This is the body of a robot's scrubbing deck, wet with detergent all its life. Datum: the front roller's axis at mid-length; x rearward, y right, z up, mm.

Two rollers, 72 across and 400 long, turn at x 0 and 74. Each may drag with 56 N at its bristle tips. End plates close it at y ±208: M4 at (x,z) (-23,40) and (21,42), on the right also (140.5,76); 4 mm dowels at (-37,24) and (141,-5.5).

Two 20 mm lifting rods stand on it at z 46, x -2, y ±85, each with an M8 screw from below, and a lifting fork with M3 at y ±19. Four 6 mm spray nozzles push in at x -36, z 31, y ±50 and ±150.

The rollers throw litter up between them. It must land in a drawer that slides in from the left and fills x 49 to 143.4, z 0 to 68. Ahead of its rear edge it rests on the end plates. Tyres start at x 150, and the robot's floor plate comes down to z 92. Yearly need: 3,000.

Everything here runs straight from end to end: roller cover, drawer rails, litter guide. So I make it an aluminium extrusion, sawn to 416 mm, drilled and anodised against the detergent.

The lower front wall stands 3 mm off the bristles. Above it the section is 11.5 mm thick, and there the spray nozzles sit in 5.9 mm holes, which grip them. The roof under the lifting rods is 5 mm thick because the whole deck hangs there and the rollers' drag levers on it.

Behind the roof the section rises at 45 degrees into a hood. Litter thrown up between the rollers meets it and turns over the rear roller into the drawer. A lip at the foot of the rear wall carries the drawer's rear edge; the end plates carry the rest.

The end plates need threads and dowels, so I thicken the section at those points. The thick corners run the whole length, and the M4 threads, 12 mm deep, go straight into the sawn ends. No brackets or welds are needed.

The model, in build123d:

```python
"""Roller housing. The front roller's axis, the brief's datum, lies here at x -220, z 46: take 220 from the brief's x and add 46 to its z."""

import math
from build123d import *

Z = Vector(0, 0, 1)
SIDES = (-1, 1)  # left, right
CUT = Mode.SUBTRACT
WALL = 3
CLEAR = {3: 3.4, 4: 4.5, 5: 5.5, 6: 6.6, 8: 9}  # clearance holes by thread
DOWEL = (4, 12)
ROLLER_Z = 46
END_Y = 208
END_X = (-262, -73)
ROOF_Z, ROOF_TOP, LEDGE_Z, HOOD_TOP, HOUSING_FOOT = 87, 92, 77, 129, 34
END_SCREWS, HOOD_SCREW, END_DOWELS = [(-243, 86), (-199, 88)], (-79.5, 122), [(-257, 70), (-79, 40.5)]
SPRAY_X = -256
SPRAY_YS = (-150, -50, 50, 150)
SPRAY_D = 6
BIN_Z = (ROLLER_Z, 114)
DECK_X = -222
ROD_Y = 85
FORK_HOLE = 19


def top(z=0):
    """Plan at height z: outlines are (x, y)."""
    return Plane.XY.offset(z)


def side(y=0):
    """Section at y: outlines are (x, z), depths run along -y."""
    return Plane.XZ.offset(-y)


def mirrored(at):
    return [(at[0], s * at[1]) for s in SIDES]


def arcs(outline, inset=0, most=None):
    """The lines and arcs round corners (u, v, radius), each as start, apex, end and weight."""
    points = [Vector(p[0], p[1]) for p in outline]
    hand = math.copysign(1, sum(a.cross(b).Z for a, b in zip(points, points[1:] + points[:1])))
    corners = []
    for k, p in enumerate(points):
        a, b = (p - points[k - 1]).normalized(), (points[(k + 1) % len(points)] - p).normalized()
        turn = math.atan2(a.cross(b).Z, a.dot(b))
        p = p + Z.cross(a + b) * (hand * inset / (1 + a.dot(b)))
        r = outline[k][2] if len(outline[k]) > 2 else 0
        reach = r and max(max(r - inset * math.copysign(1, turn * hand), 0.4) * math.tan(abs(turn) / 2), most or 0)
        corners.append((p - a * reach, p, p + b * reach, math.cos(turn / 2)))
    pieces = []
    for corner, following in zip(corners, corners[1:] + corners[:1]):
        pieces += [corner, (corner[2], (corner[2] + following[0]) / 2, following[0], 1)]
    return [c for c in pieces if (c[0] - c[2]).length > 1e-6]


def wire(ring):
    return Wire([Edge.make_line(a, c) if w > 1 - 1e-9 else Edge.make_three_point_arc(a, ((a + c) / 2 + b * w) / (1 + w), c) for a, b, c, w in ring])


def prism(plane, outline, depth, draft=0, inset=0):
    """An outline drawn out from its plane, narrowing by draft."""
    first = wire(arcs(outline, inset))
    if not draft:
        return plane * Solid.extrude(Face(first), Z * depth)
    last = Pos(0, 0, depth) * wire(arcs(outline, inset + abs(depth) * math.tan(math.radians(draft))))
    return plane * Solid.make_loft([first, last], ruled=True)


def peg(at, way, d, length, draft=0):
    """A round pin from at along way, narrowing by draft."""
    plane = Plane(at, z_dir=way)
    if draft:
        return Solid.make_cone(d / 2, d / 2 - length * math.tan(math.radians(draft)), length, plane)
    return Solid.make_cylinder(d / 2, length, plane)


def pad(plane, outline, depth, draft=0, inset=0, mode=Mode.ADD):
    add(prism(plane, outline, depth, draft, inset), mode=mode)


def bosses(plane, spots, d, depth, draft=0, mode=Mode.ADD):
    add([peg(plane.from_local_coords(tuple(s[:2])), plane.z_dir * math.copysign(1, depth), d, abs(depth), draft) for s in spots], mode=mode)


def holes(plane, spots, d, depth, draft=0):
    bosses(plane, spots, d, depth, draft, CUT)


def housing_section():
    """Front wall, a ledge for the spray rail, a roof for the lift, a hood that turns the litter into the bin, and the bin's two rails."""
    (x0, x1), inner = END_X, HOOD_TOP - WALL
    outside = [(x0, HOUSING_FOOT, 1), (x0, LEDGE_Z, 1), (-249, LEDGE_Z, 1), (-249, ROOF_TOP, 2), (-202, ROOF_TOP, 1), (-202, 100, 4), (-173, HOOD_TOP, 7), (x1, HOOD_TOP, 3), (x1, 36, 2)]
    rails = [(-83.5, 36, 2), (-83.5, BIN_Z[0] - WALL, 1), (-92, BIN_Z[0] - WALL, 1), (-92, BIN_Z[0], 1), (x1 - WALL, BIN_Z[0], 0.5), (x1 - WALL, BIN_Z[1] + 0.6, 0.5), (-84, BIN_Z[1] + 0.6, 1), (-84, inner, 2)]
    inside = [(-171.8, inner, 4), (-199, 98.8, 2), (-194.5, 92, 3), (-194.5, 83.5, 2), (-203.5, 83.5, 2), (-203.5, ROOF_Z, 1), (-238.5, ROOF_Z, 1), (-238.5, 81.5, 2), (-246, 81.5, 1),
              (-246, LEDGE_Z - WALL, 2), (-251.5, LEDGE_Z - WALL, 1), (-251.5, 65.5, 2), (x0 + WALL, 65.5, 1), (x0 + WALL, HOUSING_FOOT, 1)]
    return outside + rails + inside


HOUSING_ENDS = {-1: END_SCREWS, 1: [*END_SCREWS, HOOD_SCREW]}
END_TAP, END_PIN = (12, 15), 9  # depths of thread, its drill and the dowels' holes

with BuildPart() as housing:
    pad(side(END_Y), housing_section(), 2 * END_Y)
    for s, spots in HOUSING_ENDS.items():
        holes(side(s * END_Y), spots, 4, s * END_TAP[0])
        holes(side(s * END_Y), spots, 3.3, s * END_TAP[1])
        holes(side(s * END_Y), END_DOWELS, DOWEL[0] - 0.02, s * END_PIN)
    holes(top(ROOF_TOP), mirrored((DECK_X, ROD_Y)), CLEAR[8], ROOF_Z - ROOF_TOP)
    holes(top(ROOF_TOP), mirrored((DECK_X, FORK_HOLE)), CLEAR[3], ROOF_Z - ROOF_TOP)
    holes(top(LEDGE_Z), [(SPRAY_X, y) for y in SPRAY_YS], SPRAY_D - 0.1, -14)

result = housing.part
```
